At the lower end of an upright oil mist cartridge, the pleats must be sealed and held in their steel cap. Heights are from the cap's inside floor. The cap is 608 mm across inside, with a skirt 11 high and a 2 mm corner radius. Two steel liners stand on the floor, 502 and 604 in outside diameter. Each has 28 slots between heights 4 and 20, through which the oil must leave over the skirt. Between them stand 416 pleats, whose ends are at height 2. Inside the smaller liner lies the 497 mm rim of a shallow cone, which is glued to the floor and closes the cap's 490 mm opening. The pressure across the pleats may reach 5 kPa. Mineral oil and coolant wet the joint all its life. Make 240 a year.

No cut gasket could follow 416 folds, so the seal is poured. Oil-resistant polyurethane is metered into the cap, and the pleats are set into it before it gels. It needs no mould, as the cap is the mould.

The depth decides everything. At 10 mm the pleats are buried by 8, with 2 of resin beneath them. The resin enters the lower 6 mm of the liners' slots and locks them in, while the upper 10 mm stay open for the oil. Its surface lies 1 mm below the skirt's edge, so little oil stands on it.

It spreads from the skirt to the cone's slope and covers the cone's rim, which closes that joint as well. None runs under the cone, as its rim is glued down before the resin is poured.

CAD program (FreeCAD, mm):

```python
"""Foot potting. Fills the lower cap from cone to skirt, and seals in the pleats' ends, both liners and the cone's rim."""

import FreeCAD as App
import Part
from FreeCAD import Vector
from math import atan2, cos, radians, sin, tan

CART_D = 610
CART_H = 635
CAP_T = 1
LINER_T = 0.8
OUTER_LINER_D = 604
INNER_LINER_D, INNER_LINER_T = 502, 1.5  # it bears three times the 5 kPa across the pleats before it buckles
LINER_H, SLOT_COLUMNS = CART_H - 2 * CAP_T, 28
PLEATS, PLEAT_FOLD, PLEAT_PLAY = 416, 10, 0.4  # 22.8 m2 of media between the pottings
DOME_H, DOME_FLAT, DOME_RIM, DOME_R, DOME_PLAY = 60, 65, 14, 6, 2.5  # the lower cap's cone
POT_H, POT_BED = 10, 2  # depth of the resin in each cap, and what of it lies under the pleats' ends
WEEP_SLOT, WEEP_Z = (30, 16), 12  # at the foot of both liners


def circle_of(d, count, start=None):
    """Evenly spaced points on a circle, for the pleats' folds; they straddle the axes unless a first angle is given."""
    angles = [radians((180 / count if start is None else start) + k * 360 / count) for k in range(count)]
    return [(d / 2 * cos(a), d / 2 * sin(a)) for a in angles]


def liner(d, t):
    """A liner with the weep slots at its foot; the slots above the resin are left out."""
    width, height = WEEP_SLOT
    shell = Part.makeCylinder(d / 2, LINER_H).cut(Part.makeCylinder(d / 2 - t, LINER_H))
    weep = Part.makeBox(10, width, height, Vector(d / 2 - 5, -width / 2, WEEP_Z - height / 2))
    return shell.cut([weep.rotated(Vector(0, 0, 0), Vector(0, 0, 1), (k + 0.5) * 360 / SLOT_COLUMNS)
                      for k in range(SLOT_COLUMNS)])


def make_outer_liner():
    return liner(OUTER_LINER_D, LINER_T)


def make_inner_liner():
    return liner(INNER_LINER_D, INNER_LINER_T)


def make_pleat_pack():
    tips, roots = OUTER_LINER_D - 2 * LINER_T - PLEAT_PLAY, INNER_LINER_D + PLEAT_PLAY

    def star(outer, inner):
        points = [Vector(x, y, POT_BED)
                  for pair in zip(circle_of(outer, PLEATS, 0), circle_of(inner, PLEATS)) for x, y in pair]
        return Part.Face(Part.makePolygon(points + points[:1]))

    section = star(tips, roots + PLEAT_FOLD).cut(star(tips - PLEAT_FOLD, roots))
    return section.extrude(Vector(0, 0, LINER_H - 2 * POT_BED))


def make_resin():
    """The resin from the cone's upper face to the skirt; none runs under the cone."""
    skirt = CART_D / 2 - CAP_T
    rim = INNER_LINER_D / 2 - DOME_PLAY
    slope = atan2(DOME_H, rim - DOME_RIM - DOME_FLAT)

    # the bend between the cone and its rim
    bend_x = rim - DOME_RIM + (CAP_T + DOME_R) * tan(slope / 2)
    bend_z = CAP_T + DOME_R
    start, middle, end = [Vector(bend_x - DOME_R * sin(a), 0, bend_z - DOME_R * cos(a)) for a in (slope, slope / 2, 0)]

    outline = Part.makePolygon([
        end,
        Vector(rim, 0, CAP_T),
        Vector(rim, 0, 0),
        Vector(skirt - 2 * CAP_T, 0, 0),
        Vector(skirt, 0, 2 * CAP_T),
        Vector(skirt, 0, POT_H),
        Vector(start.x - (POT_H - start.z) / tan(slope), 0, POT_H),
        start,
    ])
    section = Part.Face(Part.Wire(outline.Edges + [Part.Arc(start, middle, end).toShape()]))
    return section.revolve(Vector(0, 0, 0), Vector(0, 0, 1), 360)


resin = make_resin()
resin = resin.cut(make_inner_liner())
resin = resin.cut(make_outer_liner())
resin = resin.cut(make_pleat_pack())

result = resin
Part.show(result)
```
